This is the pressure body of a DN100 butterfly valve for water at 16 bar and 0 to 90 °C. Sizes are in mm from the bore's centre, stem upward.
- Pipe: two EN 1092-2 PN16 flanges, 52 apart. M16 bolts on a 180 circle, the nearest 22.5° either side of the stem axis, must hold the body roughly central.
- Rubber liner: 110 outside, with 114 ribs from 11 to 16 each side of the middle and 134 flanges from 20 outward.
- Bushes, 20 long: 20 outside, centred 65.5 and 154 up; 16 outside, centred 66.5 down. The two nearest the bore carry 6.3 kN each.
- From 92.5 down: M18 x 1.5 taper plug.
- Neck: thrust washer, 28 across, 165.7 to 166.7 up, pushed upward with 400 N.
- Actuator: ISO 5211 F05 at 173, up to 73 N m.
- Rating plate on the neck.

Pipe insulation reaches 150 up. 5,000 a year.

The body carries 6.3 kN at each inner bush and the actuator's torque on its neck, in a shape with a ring, eyes and a tall stalk. Sand-cast ductile iron gives that shape and isn't brittle. The mould parts in the plane across the pipe, with 2° draft.

The ring is 147 mm across, so it passes 8.5 mm inside the M16 bolts (90 - 8 - 73.5). Only four eyes reach out to the bolts. Their slots are 22 mm wide, which leaves 3 mm on each side of a bolt.

The liner's seat, grooves and face recesses are turned. Below the washer's recess the upper stem bore is a plain 20 mm, so both bushes press in from the top. The lower bush goes in from below against a shoulder, and the plug closes that bore.

The neck is 30 mm round with four ribs, leaving at least 5 mm round the bore. A circlip groove above the thrust washer takes the 400 N. The top flange is 10 mm thick, so its bolts sit above the insulation.

The model, in build123d:

```python
"""Body."""

from math import cos, radians, sin, tan
from build123d import *

WIDTH, RING_R, SAND_DRAFT = 52, 73.5, 2  # EN 558 series 20, between EN 1092-2 PN16 flanges
RECESS_R = 67
LAND_R, RECESS_Y, RIB_R, RIB_Y = 55, 20, 57, (11, 16)  # the liner's seat and its two ribs
BOLT_R, BOLT_ANGLE, EYE_R, EYE_T, EYE_SLOT = 90, 22.5, 20, 14, (29, 22)  # M16 pipe bolts on 180
NECK_R, PAD_X, PAD_Y, PAD_Z = 15, 19.5, 15, (90, 123)
TOP, FLANGE_D, FLANGE_T, SPIGOT = 173, 65, 10, (35, 3)  # ISO 5211 F05
SEAT_CUTTER, SEAT_R = 40, 39  # flats under the flange for the bolts
BODY_EDGE, PLUG_MOUTH = 0.5, 20  # chamfers on the cut edges that a hand meets
F03 = 36
F05 = 50
F07 = 70
STEM_D = 18
PIVOT_D = 14
BUSH_WALL = 1
PIVOT_SEAT = -56.5
PIVOT_PASSAGE = PIVOT_D + 0.25
GLAND_D = 28
GLAND_Z = 164.5
PLUG_D = 18
PLUG_TAP_Z = -90
CLIP_SLOT = 1.3
SHIM_T = 1
GLAND_GROOVE = 29.4
PLATE_Z = 106.5
RIVET_X = 15
RIVET_D = 2
RIVET_DEEP = 6
CLEAR = {3: 3.4, 4: 4.5, 6: 6.6}


def polar(r, angle):
    return Vector(r * cos(radians(angle)), r * sin(radians(angle)))


F03_HOLES, F05_HOLES, F07_HOLES, BOLT_SEATS = ([polar(r, a) for a in (45, 135, 225, 315)] for r in (F03 / 2, F05 / 2, F07 / 2, SEAT_R))
PLATE_RIVETS = [(side * RIVET_X, PLATE_Z) for side in (-1, 1)]
FOOT = BOLT_R * cos(radians(BOLT_ANGLE)) + EYE_R
CUT = Mode.SUBTRACT


def rounds(d, z0, z1, at=((0, 0),), taper=0, mode=Mode.ADD, plane=Plane.XY):
    """Round bosses or holes, d across at z0, that run to z1 and narrow by the taper."""
    h = abs(z1 - z0)
    base = Plane((0, 0, z0), x_dir=(1, 0, 0), z_dir=(0, 0, z1 - z0))
    one = Solid.make_cone(d / 2, d / 2 - h * tan(radians(taper)), h, base) if taper else Solid.make_cylinder(d / 2, h, base)
    add([plane * Pos(*p) * one for p in at], mode=mode)


def prism(sketch, z0, z1, taper=0, mode=Mode.ADD, plane=Plane.XY):
    """The sketch at z0, drawn to z1 and narrowing by the taper."""
    solid = Solid.extrude(Pos(0, 0, z0) * sketch.face(), (0, 0, z1 - z0))
    if taper:
        solid = solid.draft([f for f in solid.faces() if abs(f.normal_at().Z) < 0.5], Plane((0, 0, z0), z_dir=(0, 0, z1 - z0)), taper)
    add(plane * solid, mode=mode)


def turned(points):
    """A solid of revolution about z from its (r, z) outline."""
    return Solid.revolve(Face(Wire.make_polygon([(r, 0, z) for r, z in points])), 360, Axis.Z)


def level(shape, value, axis=Axis.Z):
    """The edges that lie in one plane across the axis."""
    return [e for e in shape.edges() if all(abs((e @ t).dot(axis.direction) - value) < 1e-3 for t in (0, 0.3, 0.5))]


def wedge(r, start, end):
    return Face(Wire.make_polygon([(0, 0), *[polar(r, start + (end - start) * k / 4) for k in range(5)]]))


def slot(x, length, width):
    with BuildSketch() as s:
        with Locations((x, 0)):
            SlotOverall(length, width)
    return s.sketch


def cast_slab(sketch, half, edge):
    """A sketch in the parting plane, drawn to both sides with draft and rounded edges."""
    with BuildPart() as p:
        prism(sketch, 0, half, SAND_DRAFT, plane=Plane.XZ)
        fillet(level(p, -half, Axis.Y), edge)
        mirror(about=Plane.XZ)
    return p.part


def cast_block(x, z0, z1, half, edge=1.5):
    with BuildSketch() as s:
        with Locations((0, (z0 + z1) / 2)):
            RectangleRounded(2 * x, z1 - z0, edge + 1)
    return cast_slab(s.sketch, half, edge)


def body_casting(stock=0):
    face, rays = WIDTH / 2 + stock, [a + side * BOLT_ANGLE for a in (90, 270) for side in (-1, 1)]
    with BuildSketch() as rim:  # the ring thickens under the neck
        Circle(RING_R)
        with BuildLine():
            crest = CenterArc((0, 0), RING_R + 2.5, 68, 44)
            Polyline(crest @ 1, polar(RING_R - 2, 123), polar(RING_R - 2, 57), crest @ 0)
        make_face()
        fillet([v for v in rim.vertices() if v.Y > 10], 6)
    with BuildSketch() as eyes:
        for a in rays:
            SlotCenterPoint(polar(BOLT_R - 15, a), polar(BOLT_R, a), 2 * EYE_R)
        Rectangle(2 * BOLT_R * sin(radians(BOLT_ANGLE)), 2 * FOOT)
        Circle(RECESS_R)
    with BuildPart() as slots:
        for a in rays:
            prism(Rot(0, 0, a) * slot(BOLT_R + 0.5, *EYE_SLOT), 0, EYE_T, -SAND_DRAFT, plane=Plane.XZ)
        mirror(about=Plane.XZ)
    with BuildSketch() as pad:  # raised panel on the side of the ring
        Circle(RING_R + 2)
        add(wedge(2 * RING_R, 167, 199), mode=Mode.INTERSECT)
        fillet(pad.vertices(), 2)
    with BuildSketch() as neck:
        Circle(NECK_R)
        for long, wide, turn in ((PAD_X + 0.3, 7.7, 0), (17.5, 7, 90)):
            Polygon((long, 0), (long - 0.3, wide - 0.5), (0, wide), (0.3 - long, wide - 0.5), (-long, 0),
                    (0.3 - long, 0.5 - wide), (0, -wide), (long - 0.3, 0.5 - wide), rotation=turn)
        fillet([v for v in neck.vertices() if min(abs(v.X), abs(v.Y)) > 1], 1.5)
    with BuildPart() as flange:
        under, over = TOP - FLANGE_T, TOP + stock
        add(turned([(0, under - 2.8), (FLANGE_D / 2, under - 1.5), (FLANGE_D / 2, over), (0, over + stock / 2)]))
        fillet(level(flange, under - 1.5), 1.2)
        prism(neck.sketch, PAD_Z[1] - 1, TOP - 1)
        fillet(flange.edges(Select.NEW), 1.2)
    with BuildPart() as stalk:  # with a flat for a label on each side
        add(cast_block(PAD_X + 0.5, RECESS_R, PAD_Z[1], 17.5))
        for side in (-1, 1):
            with BuildSketch(Plane.YZ):
                Polygon(*[(side * y, z) for y, z in ((PAD_Y, PAD_Z[0]), (PAD_Y + 3, PAD_Z[0] - 6), (PAD_Y + 3, TOP), (PAD_Y, TOP))], align=None)
            extrude(amount=2 * PAD_X, both=True, mode=CUT)
    with BuildPart() as p:
        add(cast_slab(rim.sketch, WIDTH / 2 + 5, 1))
        Box(4 * RING_R, 2 * face, 4 * RING_R, mode=Mode.INTERSECT)
        for feature, blend in ((stalk.part, 3), (cast_block(11, 0.5 - FOOT, -RECESS_R, PAD_Y), 3),
                               (cast_slab(pad.sketch, 21.5, 1), 1), (cast_slab(eyes.sketch, EYE_T / 2, 2.5), 2.5)):
            add(feature)
            fillet(p.edges(Select.NEW), blend)
        add(flange.part)
        for side in (-1, 1):
            rounds(2 * LAND_R - 6, 0, side * face, taper=-SAND_DRAFT, mode=CUT, plane=Plane.XZ)
        add(slots.part, mode=CUT)
        fillet(p.edges(Select.NEW), 2)
    return p.part


with BuildPart() as p:
    add(body_casting())
    cut_faces = [p.faces().sort_by(Axis.Y)[0], p.faces().sort_by(Axis.Y)[-1], p.faces().sort_by(Axis.Z)[-1]]
    chamfer([e for face in cut_faces for e in face.outer_wire().edges()], BODY_EDGE)
    rounds(2 * LAND_R, -WIDTH, WIDTH, mode=CUT, plane=Plane.XZ)
    for side in (-1, 1):
        rounds(2 * RIB_R, side * RIB_Y[0], side * RIB_Y[1], mode=CUT, plane=Plane.XZ)
        rounds(2 * RECESS_R, side * RECESS_Y, side * WIDTH, mode=CUT, plane=Plane.XZ)
    rounds(STEM_D + 2 * BUSH_WALL, TOP, 0, mode=CUT)
    rounds(PIVOT_PASSAGE, -FOOT, 0, mode=CUT)
    rounds(PIVOT_D + 2 * BUSH_WALL, -FOOT, PIVOT_SEAT, mode=CUT)
    rounds(PIVOT_D + 1.75, PIVOT_SEAT, PIVOT_SEAT + 1, taper=59, mode=CUT)  # the shoulder that stops the bush
    rounds(PLUG_D, -FOOT - 1, PLUG_TAP_Z, mode=CUT)
    rounds(PLUG_MOUTH, -FOOT, 2 - FOOT, taper=45, mode=CUT)
    rounds(SPIGOT[0], TOP, TOP - SPIGOT[1], mode=CUT)
    rounds(GLAND_D, TOP, GLAND_Z, mode=CUT)
    rounds(GLAND_GROOVE, GLAND_Z + CLIP_SLOT + SHIM_T, GLAND_Z + 2 * CLIP_SLOT + SHIM_T, mode=CUT)
    rounds(CLEAR[6], TOP, TOP - FLANGE_T - 1, F05_HOLES, mode=CUT)
    rounds(SEAT_CUTTER, TOP - FLANGE_T, TOP - FLANGE_T - 3, BOLT_SEATS, mode=CUT)
    chamfer([e for e in level(p, TOP - FLANGE_T) if abs(e.radius - FLANGE_D / 2) < 0.01], BODY_EDGE)
    rounds(RIVET_D, -PAD_Y, RIVET_DEEP - PAD_Y, PLATE_RIVETS, mode=CUT, plane=Plane.XZ)

result = p.part
```
